This plate closes the top of a welded steel stand and is the seat of a palletizing robot. Datum: the plate's middle, x forward, sizes in mm.

1. The robot's foot covers x −285 to 315 and y −231 to 226, and needs a flat seat.
2. Eight M20 screws hold it, at (−126, ±203), (−88, ±203), (248, ±200) and (288, ±166). They reach 27 below the seat.
3. Two 16 mm dowels stand fast in the plate, 20 deep, at (−40, 205) and (200, 205).
4. Four legs are welded underneath. Each has a 12 mm web along x at y = ±205, from x = ±92 to ±318, between two cross flanges that end at x = ±80 and ±330 and span y = ±150 to ±260.
5. The robot can tilt its foot with 8,000 N m.
6. Hands reach the edges. 300 a year.

The seat has to be flat after welding, so I start from 30 mm plate in S235, which welds well, and face it to 29 once the legs are on. Screw and dowel holes are made after that too, in a jig, since welding would shift them.

The outline is 660 x 520, flush with the outer ends of the leg flanges, and it leaves at least 15 mm round the foot. Flame cutting gives this shape without tooling.

Six of the eight screws stand over a web or a flange, so their pull goes almost straight into the legs. With the rows about 375 apart, 8,000 N m puts 8,000 / 0.375 / 4 = 5.3 kN on each screw. The 29 mm thickness takes the full 27 mm of thread, and the M20 holes are tapped through. Only 2 mm of plate is left under the screws, less than a tap's lead, so at the six over the legs drill and tap run on about 10 mm into the web or flange. That costs about 20 mm of weld at each hole, which a web welded along 226 mm can spare.

The dowel holes are 0.02 under size for a press fit. Both outer edges have a 1 mm chamfer for the hands.

The model, in OpenSCAD:

```openscad
// Top plate.

$fn = 96;

NIP = 0.02;
EDGE_BREAK = 1;
eps = 0.01;

PEDESTAL_X = -80;
TOP_L = 660;
TOP_W = 520;
TOP_T = 29;  // faced from plate of 30
CORNER_R = 4;
BASE_BOLTS = [for (p = [[-206, 203], [-168, 203], [168, 200], [208, 166]], s = [-1, 1]) [p[0], s * p[1]]];
BASE_DOWELS = [for (x = [-120, 120]) [x, 205]];

// Through holes from the top face, at points given on the pedestal.
module drill(points, d, depth) {
    for (p = points)
        translate([p[0] - PEDESTAL_X, p[1], -eps])
            cylinder(d = d, h = depth + 2 * eps);
}

module top_outline(inset = 0) {
    offset(r = CORNER_R - inset)
        square([TOP_L - 2 * CORNER_R, TOP_W - 2 * CORNER_R], center = true);
}

// The plate with its outer edges broken, top and bottom.
module blank() {
    hull() {
        linear_extrude(TOP_T)
            top_outline(EDGE_BREAK);
        translate([0, 0, EDGE_BREAK])
            linear_extrude(TOP_T - 2 * EDGE_BREAK)
                top_outline();
    }
}

difference() {
    blank();
    drill(BASE_BOLTS, 20, TOP_T);
    drill(BASE_DOWELS, 16 - NIP, TOP_T);
}
```
